White trim is needed where the robot's mast spreads into its base, for the rear corner on the left as seen from the front. Measure out from the centreline, back from the mast's front face and up from the hood, on which it stands.

Above, it continues the mast's side cover: 130 out, 132 back, corner radius 18, starting 174 up. Toward the middle it meets a dark panel along a curve: 182 out at height 0, 162 at 24, 141 at 50, 120 at 84, 108 at 124 and 105 at 174. The front corner's trim meets it 65 back. The mast's post inside is stepped: it reaches 124 out as far as 120 back, and 105 out as far as 130 back. The hood's flat top ends 199 out and 269 back.

Holes in the hood for 2.9 mm screws from below lie 165 out, 90 and 145 back. It comes off together with the hood. Expect kicks and mop water. 100 a year.

The piece is a curved skin that grows from the side cover's outline to 199 mm out and 214 mm back at the hood. Both stay on the hood's flat top. Most of the spread happens in the lowest 80 mm, so the upper part runs smoothly into the straight mast.

The wall is 3 mm at the top and thickens to about 4.2 mm on the slope near the hood, for kicks. Joints of 0.4 mm remain to the dark panel, measured sideways, and to the front corner's trim. Square to the dark panel's curve, the joint narrows to 0.3 mm near the hood. The inside is cut back to clear the post by at least 0.4 mm, and by more toward the foot.

Two bosses hang from the skin down to the hood and take the screws from below, so no screw shows. They taper, thicker where they join the skin.

A double-curved, handed shape at 100 a year doesn't repay a mould. It is sintered in PA12, smoothed and painted. Where a rim runs out aslant to a sharp edge, I round it at 0.45 mm, since a feather edge would chip.

CAD program (FreeCAD, mm):

```python
"""Rear flare left. x is 0 on the centreline and negative on this side, y runs back from the mast's front face, and z up from the floor: the hood's top is at 296."""

import math
import FreeCAD as App
import Part
from FreeCAD import Vector

DRAFT = 1                                     # degrees, taper of bosses, holes and clearances
BLUNT_R = 0.45                                # printed rims that would end in a feather edge are rounded
BOSS_D = 9
MOULDED_BOSS = 5.8
PILOT_D = 2.3
BASE_W = 480
BASE_L = 620
COVER_TOP = 296
HEIGHT, MAST_X, DARK_X, WINDOW_X, MAST_D = 1520, 130, 105, 70, 130
TRIM_R, TRIM_PROUD = 18, 2
FOOT_TOP = 470
FOOT_WALL = 3
MAST_MID = MAST_D / 2
FOOT_ROWS = [(COVER_TOP, 1), (320, 0.74), (346, 0.47), (380, 0.19), (420, 0.04), (445, 0.008), (FOOT_TOP, 0)]          # height, share of the flare
FLARE_SIDE, FLARE_FRONT, FLARE_REAR, FLARE_R = 69, 266, 82, 14
FLARE_SCREWS = [(165, 90), (165, 145)]
WEB_X = (117, 124)
UPRIGHT_STEP = 10


def rect(x0, x1, y0, y1, r, z):
    """A rounded rectangle at height z."""
    corners = [Vector(x0, y0, z), Vector(x1, y0, z), Vector(x1, y1, z), Vector(x0, y1, z)]
    edges = []
    for k, here in enumerate(corners):
        following = corners[(k + 1) % 4]
        back, on = (corners[k - 1] - here).normalize(), (following - here).normalize()
        middle = here + (back + on) * (r * (1 - math.sqrt(0.5)))
        edges.append(Part.Arc(here + back * r, middle, here + on * r).toShape())
        edges.append(Part.makeLine(here + on * r, following - on * r))
    return Part.Wire(edges)


def drafted(length):
    return abs(length) * math.tan(math.radians(DRAFT))


def foot_skin(wall=0):
    rows = [rect(wall - MAST_X - FLARE_SIDE * t, MAST_X + FLARE_SIDE * t - wall, wall - TRIM_PROUD - FLARE_FRONT * t,
                 MAST_D + TRIM_PROUD + FLARE_REAR * t - wall, TRIM_R + FLARE_R * t - wall,
                 z - wall * (1.2 * min(1, 4 * t) - 0.2)) for z, t in FOOT_ROWS]
    return Part.makeLoft(rows, True, False, False, 8)


def apron_zone(gap=0):
    """Seen from the front, the dark middle of the mast's foot."""
    edge = [Vector(DARK_X + (FLARE_SIDE + 8) * t + gap, 0, z) for z, t in FOOT_ROWS]
    edge = [edge[0] + (edge[0] - edge[1]) * 0.2, *edge, edge[-1] + Vector(0, 0, 10)]
    curve = Part.BSplineCurve()
    curve.interpolate(edge)
    inner = Part.makePolygon([edge[-1], Vector(-10, 0, edge[-1].z), Vector(-10, 0, edge[0].z), edge[0]])
    return Part.Face(Part.Wire([curve.toShape(), *inner.Edges]))


def upright_section(grow, z):
    x0, x1, x2, step = WINDOW_X - 2 - grow, DARK_X + grow, WEB_X[1] + grow, UPRIGHT_STEP - grow
    front = [(x0, -grow), (x1, -grow), (x1, step), (x2, step)]
    points = [Vector(x, y, z) for x, y in [*front, *[(x, MAST_D - y) for x, y in front[::-1]]]]
    return Part.makePolygon([*points, points[0]])


def upright_room():
    """What the flare leaves free for the upright."""
    low, high = COVER_TOP - 5, FOOT_TOP + 5
    return Part.makeLoft([upright_section(0.4 + drafted(high - low), low), upright_section(0.4, high)], True, True)


def foot_shell():
    room = foot_skin(FOOT_WALL)
    low = COVER_TOP - 9
    for x, y in FLARE_SCREWS:
        height = FOOT_TOP - low
        post = Part.makeCone(MOULDED_BOSS / 2, MOULDED_BOSS / 2 + drafted(height), height, Vector(x, y, low))
        pilot_r = (PILOT_D - 0.5) / 2
        pilot = Part.makeCone(pilot_r + drafted(29), pilot_r, 29, Vector(x, y, low))
        room = room.cut(post.cut(pilot))
    return foot_skin().cut(room).cut(upright_room())


def blunt(part):
    """Rounds the feather edges that are left where a rim runs out aslant."""
    # the outer rim at the bottom, and the edge that climbs from its rear end along the apron
    tip = max((v.Point for v in part.Vertexes), key=lambda p: p.y)
    edges = [e for e in part.Edges
             if e.CenterOfMass.x > MAST_X + FLARE_SIDE - 1
             or (e.BoundBox.XLength > 1 and any((v.Point - tip).Length < 0.01 for v in e.Vertexes))]
    return part.makeFillet(BLUNT_R, edges)


def make_rear_flare():          # split from the front flare to fit the printer
    middle = apron_zone(0.4).extrude(Vector(0, BASE_L, 0))
    for x, y in FLARE_SCREWS:
        middle = middle.cut(Part.makeCylinder((BOSS_D + 1) / 2, HEIGHT, Vector(x, y, 0)))
    start = MAST_MID + 0.2
    rear = Part.makeBox(BASE_W, BASE_L - start, HEIGHT, Vector(0, start, 0))
    return blunt(foot_shell().common(rear).cut(middle).Solids[0])


piece = make_rear_flare()

result = piece.mirror(Vector(0, 0, 0), Vector(1, 0, 0))
Part.show(result)
```
